At the front of a robot's elbow housing a shaft turns ±210°, with cables coiled loosely round it. Please enclose that coil. Lengths count forward from the housing's front face.

- The face is 146 mm across, with eight M5 threads on 132 mm, the first at 22.5°.
- A rubber cable grip ends flush in that face, between radius 45 and 63, and must not creep out.
- The coil swells to radius 57, up to 70 mm forward.
- A sealed bearing on the shaft, 80 × 100 × 10, lies from 78 to 88 mm. It closes the chamber and is only a back-up: the forearm is carried elsewhere, so it must not be strained.
- The turning flange in front has a hub of 88 mm that starts at 88.5, and a disc of 140 mm that starts at 93.

Oil mist and dust outside. The part comes off for cable changes. 300 a year.

A plain sleeve about the shaft's axis is a turning job. Aluminium, 6061-T6, keeps the weight at the elbow down, and the part has no working load.

It is 146 mm outside, like the housing, and 91 long, which leaves 2 mm to the turning disc. The 118 mm bore gives the coil 2 mm beyond its widest, and its rim covers the outer part of the rubber grip.

At the front the bore steps down to 100.03 mm for the bearing. That sliding fit lets the nose go on and come off without pulling on the balls, and 0.5 mm of room in front keeps it from pressing on them. A 92 mm lip clears the hub by 2 mm all round.

Only the bearing centres the nose, whose 5.5 mm screw holes leave it 0.25 mm of play each way. So the screws are tightened with the shaft upright; otherwise the nose would hang on the bearing, and the play of the sliding fit would all lie on one side.

The wall is 14 mm thick. Eight M5 × 50 screws lie in it, with their heads sunk 52 mm deep in 9.5 mm holes. On the 132 mm circle these leave 2.25 mm of wall on both sides. At their mouths the 2 mm chamfer round the front cuts the outer wall to 0.25 mm, which carries nothing.

The model, in CadQuery:

```python
"""Roll nose."""

import math
import cadquery as cq

THREADS = {3: (0.5, 5.5, 2.5, 3.4, 6.5), 4: (0.7, 7, 3, 4.5, 8), 5: (0.8, 8.5, 4, 5.5, 9.5), 6: (1, 10, 5, 6.6, 11),
           8: (1.25, 13, 6, 9, 14), 10: (1.5, 16, 8, 11, 18), 12: (1.75, 18, 10, 13.5, 20)}


def polar(r, angle):
    return r * math.cos(math.radians(angle)), r * math.sin(math.radians(angle))


def ring(pcd, count, first=0):
    return [polar(pcd / 2, first + k * 360 / count) for k in range(count)]


def clear(body, size, spots, top, sunk):
    """The clearance holes and counterbores for a set of screws, from the face at height `top` down."""
    clearance, counterbore = THREADS[size][3:]
    return (
        body.copyWorkplane(cq.Workplane("XY", origin=(0, 0, top)))
        .pushPoints(spots)
        .cboreHole(clearance, counterbore, sunk)
    )


LEAD = 0.5  # lead-in chamfer
SLIP = 0.03
ROLL_BEARING = (80, 100, 10)
ROLL_R = 73
ADAPTER4_D = 118
NOSE_L, NOSE_CHAMBER, NOSE_LIP, NOSE_EDGE = 91, 74, (92, 2.5), 2


def chamfered(points):
    """An outline of (diameter, z); a third number breaks that corner."""
    out = []
    for k, (d, z, *size) in enumerate(points):
        for d2, z2, *_ in (points[k - 1], points[(k + 1) % len(points)]) if size else ():
            part = size[0] / math.hypot((d2 - d) / 2, z2 - z)
            out.append((d + (d2 - d) * part, z + (z2 - z) * part))
        if not size:
            out.append((d, z))
    return out


def turned(points):
    """Revolves an outline of (diameter, z) about the z axis."""
    half = [(d / 2, z) for d, z in chamfered(points)]
    return cq.Workplane("XZ").polyline(half).close().revolve(360, (0, 0, 0), (0, 1, 0))


ROLL_NOSE = [(ADAPTER4_D, 0, 1), (2 * ROLL_R, 0, LEAD), (2 * ROLL_R, NOSE_L, NOSE_EDGE), (NOSE_LIP[0], NOSE_L, LEAD), (NOSE_LIP[0], NOSE_L - NOSE_LIP[1]),
             (ROLL_BEARING[1] + SLIP, NOSE_L - NOSE_LIP[1]), (ROLL_BEARING[1] + SLIP, NOSE_CHAMBER, 1), (ADAPTER4_D, NOSE_CHAMBER, 2)]

nose = turned(ROLL_NOSE)
nose = clear(nose, 5, ring(132, 8, 22.5), NOSE_L, NOSE_L - 39)

result = nose
```
